For some soundings our penetrometer rig pushes 48.3 mm steel casing through its base. This part guides the casing there, and between pulling strokes it holds the string, about 2 kN, with a pair of wedge slips. The base has an 80.3 mm hole through two plates whose outer faces are 80 mm apart, and two M8 threads in the top face, 49 mm either side of the hole's centre. The slips taper 12 degrees a side from 55 mm diameter at the foot and are 45 mm high. Crews change the part in mud and rain. One per rig, 40 a year.

Everything here is round about the casing, so the part is turned from C45 bar and zinc plated.

An 80 mm body, 80 mm long below its flange, reaches through both plates and is steadied by each. The 50 mm bore leaves 1.7 mm on the casing's diameter, so a muddy tube still slides.

At the top a 12 degree bowl, 41 mm deep, narrows to 54 mm. The slips' 55 mm feet therefore wedge just before they reach the bottom. Without friction, 2 kN on that taper spreads the bowl with 2 / tan 12° = 9.4 kN all round, which is light work for a wall that is 6 mm at its thinnest beside the flange.

The flange is 116 mm across and 10 mm thick. It seats the heads of two M8 screws over 9 mm holes and carries the string's weight onto the top plate. Two screws make it quick to change.

The part in CadQuery (millimetres):

```python
"""Casing guide."""

from math import radians, tan
import cadquery as cq

SIDES = (-1, 1)  # left, right
BASE_H = 80
BOWL_R = 27
BOWL_H = 41
BOWL_ANGLE = 12
BOWL_TOP = BOWL_R + BOWL_H * tan(radians(BOWL_ANGLE))
ROD_GUIDE_D = 80
ROD_GUIDE_SCREWS = 49

bore = 50

r = ROD_GUIDE_D / 2
profile = [
    (bore / 2, -BASE_H),
    (r - 1, -BASE_H),
    (r, 1 - BASE_H),
    (r, 0),
    (58, 0),
    (58, 9),
    (57, 10),
    (BOWL_TOP, 10),
    (BOWL_R, 10 - BOWL_H),
    (bore / 2, 2 - BOWL_H),
]

result = (
    cq.Workplane("XZ")
    .polyline(profile)
    .close()
    .revolve(360, (0, 0, 0), (0, 1, 0))
    .faces(">Z")
    .workplane(origin=(0, 0, 10))
    .pushPoints([(0, s * ROD_GUIDE_SCREWS) for s in SIDES])
    .hole(9)
)
```
